Three posts hold a motor's mounting plate parallel to the side plate of a tracked carrier's hull, with 34 mm between the two faces. An M6 screw passes along each post into the 8 mm side plate. The motor drives a chain that runs between the plates and pulls with up to 1,760 N, in the plane of the plates. In reverse the line of this pull passes up to 27 mm from the middle of the three posts, so they share it unevenly, and one takes about 920 N sideways. A plastic chain shoe swings on one of the posts; it has a 28 mm boss that is bored to suit. The chain's edge passes 12.7 mm from the axis of another. The space is inside the hull, dry but dusty. There are two such motors in a carrier and 60 carriers a year, which makes 360 posts.

All three posts can be the same plain tube, 34 mm long, turned from 6061. The diameter is the one real choice. The chain allows a radius of 12.7 mm, and the shoe's boss needs a wall around its bore. At 20 mm the post clears the chain by 2.7 mm and leaves the boss 4 mm.

The sideways pull bends the most heavily loaded post by about 920 N x 17 mm = 16 N m at its ends. An M6 screw at some 9 kN keeps a 20 mm end face closed up to about 25 N m, so the joint doesn't rock. The bore is 6.6 mm, clear of the screw. The ends are square with 0.3 mm chamfers, and the turned outside is the shoe's bearing surface as it is.

CAD program (build123d, mm):

```python
"""Drive post."""

from build123d import *

CLEAR = {3: 3.4, 4: 4.5, 5: 5.5, 6: 6.6, 8: 9, 10: 11}  # ISO 273 clearance holes
PLATE_Y = 152
DRIVE_PLATE_Y, DRIVE_PLATE_T, POST_D = 112, 6, 20
POST_L = PLATE_Y - DRIVE_PLATE_Y - DRIVE_PLATE_T


def half_section(outside, inside=(), start=0, edge=0.5, sharp=()):
    """Half of a turned piece, as steps of (diameter, where it ends). Outer corners are chamfered, except beside grooves and on the sharp diameters."""
    def corners(steps, sign):
        points, begin = [], start
        for k, (d, end) in enumerate(steps):
            groove = lambda i: 0 < i < len(steps) - 1 and steps[i][1] - steps[i - 1][1] < 12 and sign * steps[i][0] < min(sign * steps[i - 1][0], sign * steps[i + 1][0])
            for z, other, way in ((begin, k - 1, 1), (end, k + 1, -1)):
                stands_out = not 0 <= other < len(steps) or sign * (d - steps[other][0]) > 2.5 * edge and not groove(other)
                pair = [(d / 2 - sign * edge, z), (d / 2, z + way * edge)] if d and d not in sharp and stands_out and end - begin > 1.5 * edge else [(d / 2, z)]
                points += pair[::way]
            begin = end
        return points
    points = corners(outside, 1) + corners(inside or [(0, outside[-1][1])], -1)[::-1]
    return Plane.XZ * Face(Wire.make_polygon([(r, z - start) for r, z in points]))


outside = POST_D
bore = CLEAR[6]
length = POST_L

with BuildPart() as spacer:
    revolve(half_section([(outside, length)], [(bore, length)], edge=0.3), Axis.Z)

result = spacer.part
```
